- Job: the bottom of a rack-mount fibre enclosure. It carries two drawer rails and the ties for incoming trunk cables.
- Datum: x from the middle, y rearward from the cover's front edge, z up from the pan's underside.
- Cover: its side walls' outer faces are at x = ±220, inside the pan's sides. It is 400 long.
- Rails: stand on the floor between x = 208 and 220. Their noses reach down to z = -2 at the front, and run back up to floor level by y = 15.
- Screws: M3 at y = 31, 94, 243 and 389, z = 18, through pan and wall into each rail. The rear two must allow 1 mm of rail growth either way.
- Doors: 3.5 mm hinge pins at x = ±195 and stops at x = ±109, front and rear.
- Space between rack posts: 450 mm; screw heads and washers add 2.5 mm a side.
- Load: each rail tips forward with about 13.6 N·m when the drawer hangs open.
- Indoor use; must be earthed through its contact with the cover.
- 4,000 a year.

The pan is one sheet of 1.5 mm DC01, laser cut, bent and powder coated, with the earthing laps masked. Its needs are holes, flanges and curls, which one blank can give.

The sides are 24 mm high, enough to take the screws at 18 mm, and make the pan 443 mm wide. With heads and washers that is 448 mm, inside the 450. The front two holes on each side are round and locate the rail. The rear two are 5.5 x 3.4 mm slots, which leave an M3 screw more than 1 mm either way.

The floor's front corners are cut out beyond x = 207 and back to y = 15, so that the rail noses can reach through. A rear strip 14 mm high has four 26 x 4 mm slots for cable ties.

Knuckles curled to a 2 mm inside radius take the 3.5 mm hinge pins, with room for the coat, and 12 mm wide tabs form the door stops. Knuckles and tabs are bent before the sides.

The part in FreeCAD (millimetres):

```python
"""Pan."""

import FreeCAD as App
import Part
from FreeCAD import Vector
from math import sqrt

T, R = 1.5, 1.5  # thickness, inside radius of a bend
BEND = R + T
RELIEF = BEND + 0.5  # height of the front corners' cut-outs, just past the side's bend
M3_CLEAR = 3.4
HALF = 220
PAN_X, PAN_H, PAN_FRONT, PAN_REAR, PAN_CHAMFER = HALF + T, 24, -6.5, 396, 10
CORNER_X, CORNER_Y = 207, 15  # the floor's front corners are cut out
STRIP_W, STRIP_H, TIE_Z = 177, 14, 9.5
TIE_SLOT, TIE_PITCH = (26, 4), 48
TAB_X, TAB_W, TAB_H = 109, 12, 7.5
KNUCKLE_X, KNUCKLE_W, KNUCKLE_R, KNUCKLE_ANGLE = 195, 14, 2, 270
SCREW_Y, SCREW_Z = (31, 94, 243, 389), 18
SCREW_SLOT = 5.5  # under the two rear washers, for the nylon rail's shrinkage and swelling


def bent(start, end, along, height):
    """Sheet that lies flat from start, then bends up to the height with its outside at end."""
    out = (end - start).normalize()

    def at(inset, z):
        return end - out * inset + Vector(0, 0, z)

    outer = BEND - BEND * sqrt(0.5)  # middles of the two arcs
    inner = BEND - R * sqrt(0.5)
    top = start + Vector(0, 0, T)
    outline = [
        Part.LineSegment(start, at(BEND, 0)),
        Part.Arc(at(BEND, 0), at(outer, outer), at(0, BEND)),
        Part.LineSegment(at(0, BEND), at(0, height)),
        Part.LineSegment(at(0, height), at(T, height)),
        Part.LineSegment(at(T, height), at(T, BEND)),
        Part.Arc(at(T, BEND), at(inner, inner), at(BEND, T)),
        Part.LineSegment(at(BEND, T), top),
        Part.LineSegment(top, start),
    ]
    return Part.Face(Part.Wire([g.toShape() for g in outline])).extrude(along)


def screw_holes():
    """For a rail's screws: two holes in front place it, two slots behind let it grow."""
    r = M3_CLEAR / 2
    low, high = SCREW_Z - r, SCREW_Z + r
    holes = [
        Part.makeCylinder(r, T, Vector(HALF, y, SCREW_Z), Vector(1, 0, 0))
        for y in SCREW_Y[:2]
    ]
    slots = []
    for y in SCREW_Y[2:]:
        a = y - (SCREW_SLOT / 2 - r)
        b = y + (SCREW_SLOT / 2 - r)
        outline = [
            Part.LineSegment(Vector(HALF, a, low), Vector(HALF, b, low)),
            Part.Arc(Vector(HALF, b, low), Vector(HALF, b + r, SCREW_Z), Vector(HALF, b, high)),
            Part.LineSegment(Vector(HALF, b, high), Vector(HALF, a, high)),
            Part.Arc(Vector(HALF, a, high), Vector(HALF, a - r, SCREW_Z), Vector(HALF, a, low)),
        ]
        face = Part.Face(Part.Wire([g.toShape() for g in outline]))
        slots.append(face.extrude(Vector(T, 0, 0)))
    return holes + slots


# The right half; the left one mirrors it
pan = bent(
    Vector(0, PAN_FRONT, 0),
    Vector(PAN_X, PAN_FRONT, 0),
    Vector(0, PAN_REAR - PAN_FRONT, 0),
    PAN_H,
)
front_top = Vector(PAN_X - T / 2, PAN_FRONT, PAN_H)
pan = pan.makeChamfer(
    PAN_CHAMFER, [e for e in pan.Edges if e.CenterOfMass.isEqual(front_top, 0.001)]
)
pan = pan.cut(screw_holes())

# Room for the rail's nose
pan = pan.cut(
    Part.makeBox(
        PAN_X - CORNER_X, CORNER_Y - PAN_FRONT, RELIEF, Vector(CORNER_X, PAN_FRONT, 0)
    )
)

# Tie strip for the trunk cables
pan = pan.fuse(
    bent(
        Vector(0, PAN_REAR - T, 0),
        Vector(0, PAN_REAR + BEND, 0),
        Vector(STRIP_W / 2, 0, 0),
        STRIP_H,
    )
)
slot_w, slot_h = TIE_SLOT
for x in (TIE_PITCH / 2, TIE_PITCH * 3 / 2):
    slot = Part.makeBox(
        slot_w, T, slot_h, Vector(x - slot_w / 2, PAN_REAR + BEND - T, TIE_Z - slot_h / 2)
    )
    slot = slot.makeFillet(1, [e for e in slot.Edges if e.BoundBox.YLength > T / 2])
    pan = pan.cut(slot)

# Tabs and curled hinge knuckles, on which doors can be hung
for edge, out in ((PAN_FRONT, -1), (PAN_REAR, 1)):
    tab_x = TAB_X - TAB_W / 2
    tab = bent(
        Vector(tab_x, edge - out * T, 0),
        Vector(tab_x, edge + out * BEND, 0),
        Vector(TAB_W, 0, 0),
        TAB_H,
    )
    left, right = KNUCKLE_X - KNUCKLE_W / 2, KNUCKLE_X + KNUCKLE_W / 2
    section = Part.makePolygon(
        [
            Vector(left, edge, 0),
            Vector(right, edge, 0),
            Vector(right, edge, T),
            Vector(left, edge, T),
            Vector(left, edge, 0),
        ]
    )
    knuckle = Part.Face(section).revolve(
        Vector(0, edge, T + KNUCKLE_R), Vector(out, 0, 0), KNUCKLE_ANGLE
    )
    pan = pan.fuse(tab).fuse(knuckle)

result = pan.fuse(pan.mirror(Vector(0, 0, 0), Vector(1, 0, 0))).removeSplitter()
Part.show(result)
```
